House the vacuum switch at the back of a slim ejector. Datum: the flat rear cover, 0.15 below its bottom edge, mid-width; x back, y toward the arm, z up. That cover, 15.2 wide and 69.7 high, closes the housing's open side and has M2 threads 5.2 deep at y 3.8, z 7.5 and 45.5. The 1 mm circuit board stands on edge between y −1.6 and −0.6, reaches x 20.9 and z 1.8 to 68.7, has its upper rear corner cut off at 45°, 4.2 mm each way, and slides in from the front. From above, a screwdriver must reach trimmers at (5.7, −4.2) and (13.5, −4.2), and a cable leaves at (5.8, 3.2) in a grommet for a 5 mm hole. A glued window with a 2.3 × 9.9 mm stub, centred at x 19.4, fills the upper rear corner for 5 mm each way. Room: y −10 to 7.75, x to 37. Indoors, 5 to 50 °C; 20,000 a year.

The rear cover already makes one wall, so the case is a single ABS moulding, open toward it. The board's depth plus a 1.5 mm wall sets its length at 22.5 mm. It is 15.5 mm wide and 70.5 high.

Pairs of ribs at top and bottom guide the board. The gap between them narrows from 1.45 mm at the mouth to about 1.1 at the far end, so the board enters easily and ends up snug. The rear cover then traps it.

Two tubes along the arm-side wall carry M2 × 25 screws. They run the full depth to the rear cover, so tightening does not bend the walls. Sinks 2.3 mm deep take a 0.3 mm washer and a 2 mm head flush.

Two 3.8 mm trimmer holes, the 5 mm cable hole and the 2.4 × 10 mm window slot all point upward. One slide in the mould forms them together, even the slot through the 45° corner.

The model, in CadQuery:

```python
"""Switch case."""

import math

import cadquery as cq

WIDTH = 15.5
HALF = WIDTH / 2
CASE_L = 22.5
WALL = 1.5
EDGE = 0.4
DRAFT = 0.5
LEAN = math.tan(math.radians(DRAFT))
CASE_H, LAMP = 70.5, 5
TRIMMER_XS, TRIMMER_Y, TRIMMER_HOLE = (5.7, 13.5), -4.2, 3.8
CABLE_X = 5.8
CABLE_Y = 3.2
GROMMET_HOLE = 5
CASE_SCREWS = [(3.8, 7.5), (3.8, 45.5)]
CASE_SINK = 2.3
WASHER_D = 5
BOARD_Y = -0.6
BOARD_T = 1


LAMP_FACE = cq.Plane(
    origin=(CASE_L - LAMP / 2, 0, CASE_H - LAMP / 2), xDir=(1, 0, -1), normal=(1, 0, 1)
)


def beyond_lamp_face(depth):
    """Everything outside the slanted plane that lies depth below the lamp face."""
    return (
        cq.Workplane(LAMP_FACE)
        .workplane(offset=-depth)
        .rect(4 * CASE_L, 4 * WIDTH)
        .extrude(CASE_L)
    )


def drafted_block(width, height, length, radius):
    """A block with rounded corners that narrows along x by the draft."""
    inset = length * LEAN
    base = cq.Sketch().rect(width, height).vertices().fillet(radius)
    end = (
        cq.Sketch()
        .rect(width - 2 * inset, height - 2 * inset)
        .vertices()
        .fillet(radius - inset)
    )
    return (
        cq.Workplane("YZ", origin=(0, 0, CASE_H / 2))
        .placeSketch(base, end.moved(cq.Location(cq.Vector(0, 0, length))))
        .loft()
    )


def light_guide(play):
    """The lamp window's stub, which passes through the case's slanted wall."""
    wall = cq.Workplane(LAMP_FACE).rect(4 * CASE_L, 4 * WIDTH).extrude(-WALL)
    return (
        cq.Workplane("XY", origin=LAMP_FACE.origin - cq.Vector(0.6, 0, 0))
        .box(2.4 - play, 10 - play, 2 * LAMP)
        .intersect(wall)
    )


def case_room():
    room = drafted_block(WIDTH - 2 * WALL, CASE_H - 2 * WALL, CASE_L - WALL, 0.6)
    room = room.cut(beyond_lamp_face(WALL))
    grow = 2 * CASE_L * LEAN

    # screw tubes, and ribs that guide the board
    tube_d = WASHER_D + 2
    for y, z in CASE_SCREWS:
        tube_l = HALF - y + tube_d
        tube = (
            cq.Workplane("YZ", origin=(0, (y + HALF) / 2, z))
            .slot2D(tube_l, tube_d)
            .workplane(offset=CASE_L)
            .slot2D(tube_l + grow, tube_d + grow)
            .loft()
        )
        room = room.cut(tube)
    for side in (-1, 1):
        y = BOARD_Y - BOARD_T / 2 + side * (BOARD_T + 1.45) / 2
        for z in (WALL, CASE_H - WALL):
            rib = (
                cq.Workplane("YZ", origin=(0, y, z))
                .rect(1, 2)
                .workplane(offset=CASE_L)
                .rect(1 + grow, 2 + grow)
                .loft()
            )
            room = room.cut(rib)
    return room


case = drafted_block(WIDTH, CASE_H, CASE_L, EDGE + 0.2).faces(">X").edges().fillet(EDGE)
case = case.cut(beyond_lamp_face(0)).cut(case_room()).cut(light_guide(0))

for radius, depth in ((WASHER_D / 2 + 0.1, CASE_SINK), (1.15, -CASE_L)):
    for y, z in CASE_SCREWS:
        hole = cq.Solid.makeCone(
            radius,
            radius + abs(depth) * LEAN,
            abs(depth),
            cq.Vector(CASE_L - CASE_SINK, y, z),
            cq.Vector(depth, 0, 0),
        )
        case = case.cut(cq.Workplane(obj=hole))

top_holes = (
    cq.Workplane("XY", origin=(0, 0, CASE_H))
    .pushPoints([(x, TRIMMER_Y) for x in TRIMMER_XS])
    .circle(TRIMMER_HOLE / 2)
    .pushPoints([(CABLE_X, CABLE_Y)])
    .circle(GROMMET_HOLE / 2)
    .extrude(-2 * WALL)
)
result = case.cut(top_holes)
```
